- One of two pivots of a robot's wrist. A gear unit on the other side fixes the wrist sideways, so this side must be free to float.
- Datum: wrist centre; distances run outward along the bend axis.
- Wrist: face at 61 mm, 40 mm bore, four M3 threads on a 47 mm circle.
- Forearm: a ball bearing 55 × 72 × 9 mm, from 65.5 to 74.5 mm.
- Inside runs a geared shaft in two 15 × 28 × 7 mm bearings, one starting at 65.5 mm and one ending at 82.5 mm. A wave spring 1.4 mm high pushes the outer one outward.
- A pulley with a 36 mm bore turns round the outer end, from 76 mm on. Four 6.6 mm holes through it and the shaft's flange, on a 47 mm circle, let the M3 screws pass.
- Radial load about 500 N. It is fitted from outside.
- 4,000 a year.

Two bearing systems share one axis, so their seats must run true to each other. A single turned piece of C45 with ground seats does that.

A 40 mm pilot centres it in the wrist. The 55 mm journal is 0.02 mm under size, so it slides in its bearing and the wrist can float. Beyond 74.5 mm the outside drops to 34 mm, which leaves 1 mm all round inside the pulley and a 3 mm wall over the outer of the two small bearings.

The bore is 28.02 mm, so the outer rings slide in and the spring can push. A 24 mm land, 1.6 mm long, stops the inner bearing and backs the spring.

The four M3 screws go in from outside. Counterbores 7.5 mm deep sink their heads below the end of the journal.

The model, in CadQuery:

```python
"""Trunnion."""

import cadquery as cq

LEAD = 0.3  # lead-in chamfers
EASY = 0.02
CLEAR = 3.4
SINK = 6  # counterbores for cap screws

SLIM_BEARING = (55, 72, 9)
BEVEL_BEARING = (15, 28, 7)  # 6902
TRUNNION_Y, TRUNNION_PILOT, TRUNNION_PCD, INPUT_END_Y = 61, 40, 47, 74.5
SPRING_HIGH = 1.4

BEVEL_BEARINGS_Y = (65.5, 82.5)
TRUNNION_NOSE = 34

start, end = TRUNNION_Y - 2.5, BEVEL_BEARINGS_Y[1]
pilot = (TRUNNION_PILOT - EASY) / 2
flange = (SLIM_BEARING[0] - EASY) / 2
nose = TRUNNION_NOSE / 2

# The bore for two bearings, with a land and the spring between their outer rings
seat = (BEVEL_BEARING[1] + EASY) / 2
land = 24 / 2
land_start = BEVEL_BEARINGS_Y[0] + BEVEL_BEARING[2]
land_end = end - BEVEL_BEARING[2] - SPRING_HIGH

# The half section (radius, z)
TRUNNION = [
    (seat + LEAD, start),
    (pilot - LEAD, start),
    (pilot, start + LEAD),
    (pilot, TRUNNION_Y),
    (flange - LEAD, TRUNNION_Y),
    (flange, TRUNNION_Y + LEAD),
    (flange, INPUT_END_Y - LEAD),
    (flange - LEAD, INPUT_END_Y),
    (nose, INPUT_END_Y),
    (nose, end - LEAD),
    (nose - LEAD, end),
    (seat + LEAD, end),
    (seat, end - LEAD),
    (seat, land_end),
    (land + LEAD, land_end),
    (land, land_end - LEAD),
    (land, land_start + LEAD),
    (land + LEAD, land_start),
    (seat, land_start),
    (seat, start + LEAD),
]

piece = cq.Workplane("XZ").polyline(TRUNNION).close().revolve(360, (0, 0), (0, 1))

result = (
    piece.copyWorkplane(cq.Workplane("XY", origin=(0, 0, INPUT_END_Y)))
    .polarArray(TRUNNION_PCD / 2, 45, 360, 4)
    .cboreHole(CLEAR, SINK, 7.5, INPUT_END_Y - TRUNNION_Y)
)
```
